- Intermediate gear in a micro servo: it takes drive from a small pinion and passes it, slowed, to the output wheel.
- Turns freely on a fixed steel pin, Ø0.8. Heights are from this gear's underside, in mm.
- Both partners share one parallel axis 4.15 away; 25° pressure angle, 0.03 backlash.
- Driver: nylon, 9 teeth, module 0.2, shift 0.4, Ø2.32 tips, z -0.35 to 1.4. It must turn 3.56 times as fast as this gear.
- Driven: acetal wheel, 25 teeth, module 0.25, Ø6.62 tips, z 1.6 to 4.4. This gear turns 3.125 times as fast as it does.
- Thrust faces: a hub at z -0.1 below, the housing at z 4.8 above.
- Housing wall at R3.52 from the pin.
- Stall torque 8.9 mN m; about 390 rpm in use. Greased for life.
- Make 200,000 a year.

The ratios fix 32 teeth on the wheel and 8 on the pinion. Both are moulded in one shot, so no joint has to carry the torque.

The pinion decides the material. Its root is 1.58 mm across on a 0.83 mm bore, which leaves a rim of 0.375 mm over a length of 3.35 mm. PA6 flows into that. The price is nylon running on nylon at the driver, which the grease must carry.

The wheel's face is 1.25 mm. At stall its teeth take 8.9 / 3.24 = 2.7 N, and 2.7 / (1.25 × 0.2 × 0.4) = 27 MPa; damp nylon yields at about 45. The tips are 6.76 mm across and clear the wall by 0.14 mm.

A low 1.3 mm hub ends at z 4.7, 0.1 mm under the housing, and keeps thrust friction at a small radius. Three gates feed the web evenly. They lie in sinks 0.15 mm deep, so their stubs stay off the underside.

The part in CadQuery (millimetres):

```python
"""Third gear."""

import math
import cadquery as cq

LEAD_IN = 0.1  # the bore's chamfer is half of this
AXIAL_PLAY = 0.1  # at each thrust face; this gear's height over the hub is held to 0.05
STAGES = [(0.15, 9, 45, 0.3, 1.72, 6.74), (0.15, 12, 44, 0.25, 2.16, 6.74), (0.2, 9, 32, 0.4, 2.32, 6.76), (0.25, 8, 25, 0.45, 2.62, 6.62)]
PIN_X, MOTOR_CENTRES = 4.15, 3.93  # from the output axis to the pin, and on to the motor
PRESSURE_ANGLE, BACKLASH, TIP_CLEARANCE = 25, 0.03, 0.05
ROOT_FILLET = 0.25  # in modules
GEAR_Z, FACES = (9, 10.15, 11.1, 12.7), (0.8, 0.6, 1.25, 2.8)  # undersides and widths of the four wheels
GEAR_BORE_D = 0.83
THRUST_D = 1.3
HUB_HIGH = 0.1
GATES, GATE_R, GATE_SINK_D, GATE_SINK_DEEP = 3, 2.25, 0.8, 0.15
CENTRES = [MOTOR_CENTRES, PIN_X, PIN_X, PIN_X]
MESH_SIDES = [180, 180, 0, 180]  # the way from each pinion to its wheel
WHEEL_TOPS = [z + face for z, face in zip(GEAR_Z, FACES)]
PIN_CEILING = WHEEL_TOPS[3] + 2 * AXIAL_PLAY + HUB_HIGH + AXIAL_PLAY


def involute(angle):
    return math.tan(angle) - angle


def polar(radius, angle):
    return radius * math.cos(angle), radius * math.sin(angle)


def gear_plan(module, teeth, shift, tip, root, first_tooth):
    """An involute gear between these two radii, with a tooth at the angle first_tooth."""
    pressure = math.radians(PRESSURE_ANGLE)
    base = module * teeth / 2 * math.cos(pressure)
    fillet = ROOT_FILLET * module

    def half(radius):
        """Half the angle that a tooth takes up at this radius."""
        angle = (math.pi / 2 + 2 * shift * math.tan(pressure)) / teeth
        return angle + involute(pressure) - involute(math.acos(min(1, base / radius)))

    # the root fillet's centre, and the foot of the flank where the fillet ends
    centre_r = root + fillet
    radial = base > centre_r  # the flank is radial below the base circle
    if radial:
        centre_angle = half(base) + math.asin(fillet / centre_r)
        foot = math.sqrt(centre_r**2 - fillet**2)
        start = base
    else:
        centre_angle = half(centre_r) + fillet / base
        foot = math.hypot(base, math.sqrt(centre_r**2 - base**2) - fillet)
        start = foot
    foot_angle = half(start)

    centre = cq.Vector(*polar(centre_r, centre_angle))
    to_foot = cq.Vector(*polar(foot, foot_angle)) - centre
    to_root = cq.Vector(*polar(root, centre_angle)) - centre
    middle_of_fillet = centre + (to_foot + to_root).normalized() * fillet
    fillet_r = math.hypot(middle_of_fillet.x, middle_of_fillet.y)
    fillet_angle = math.atan2(middle_of_fillet.y, middle_of_fillet.x)

    radii = [start + (tip - start) * (k / 4) ** 2 for k in range(5)]
    pitch = 2 * math.pi / teeth
    first = math.radians(first_tooth)

    plan = cq.Workplane("XY").moveTo(*polar(root, first - centre_angle))
    for k in range(teeth):
        middle = first + k * pitch
        right = [polar(r, middle - half(r)) for r in radii]
        left = [polar(r, middle + half(r)) for r in reversed(radii)]
        plan = plan.threePointArc(polar(fillet_r, middle - fillet_angle), polar(foot, middle - foot_angle))
        if radial:
            plan = plan.lineTo(*right[0])
        plan = plan.spline(right[1:], includeCurrent=True).lineTo(*left[0]).spline(left[1:], includeCurrent=True)
        if radial:
            plan = plan.lineTo(*polar(foot, middle + foot_angle))
        plan = plan.threePointArc(polar(fillet_r, middle + fillet_angle), polar(root, middle + centre_angle))
        plan = plan.threePointArc(polar(root, middle + pitch / 2), polar(root, middle + pitch - centre_angle))
    return plan.close()


def pinion_plan(stage):
    """It has a gap toward its wheel."""
    module, teeth, _, shift, tip_d, wheel_tip_d = STAGES[stage]
    root = CENTRES[stage] - wheel_tip_d / 2 - TIP_CLEARANCE
    return gear_plan(module, teeth, shift, tip_d / 2, root, MESH_SIDES[stage] + 180 / teeth)


def wheel_plan(stage):
    """It has a tooth toward its pinion, and the shift that leaves the backlash at the stage's centres."""
    module, pinion, teeth, pinion_shift, pinion_tip_d, tip_d = STAGES[stage]
    pressure = math.radians(PRESSURE_ANGLE)
    working = math.acos(module * (pinion + teeth) / 2 * math.cos(pressure) / CENTRES[stage])
    shifts = ((involute(working) - involute(pressure)) * (pinion + teeth) - BACKLASH / module) / (2 * math.tan(pressure))
    root = CENTRES[stage] - pinion_tip_d / 2 - TIP_CLEARANCE
    return gear_plan(module, teeth, shifts - pinion_shift, tip_d / 2, root, MESH_SIDES[stage] + 180)


def gate_sinks():
    """Shallow cones in the underside of a gear."""
    cone = cq.Solid.makeCone(GATE_SINK_D / 2, GATE_SINK_D / 2 - GATE_SINK_DEEP, GATE_SINK_DEEP)
    return cq.Workplane("XY").polarArray(GATE_R, 0, 360, GATES).eachpoint(lambda loc: cone.moved(loc))


stage = 2
above = PIN_CEILING

hub_top = above - AXIAL_PLAY - GEAR_Z[stage]
pinion_top = hub_top - HUB_HIGH

wheel = wheel_plan(stage).extrude(FACES[stage])
pinion = pinion_plan(stage + 1).extrude(pinion_top - FACES[stage]).translate((0, 0, FACES[stage]))
thrust = cq.Workplane("XY").workplane(offset=pinion_top).circle(THRUST_D / 2).extrude(hub_top - pinion_top)
bore = cq.Workplane("XY").circle(GEAR_BORE_D / 2).extrude(hub_top)

gear = (
    wheel.union(pinion)
    .union(thrust)
    .cut(bore)
    .faces("<Z")
    .edges(cq.selectors.NearestToPointSelector((0, 0, 0)))
    .chamfer(LEAD_IN / 2)
    .cut(gate_sinks())
)

result = gear
```
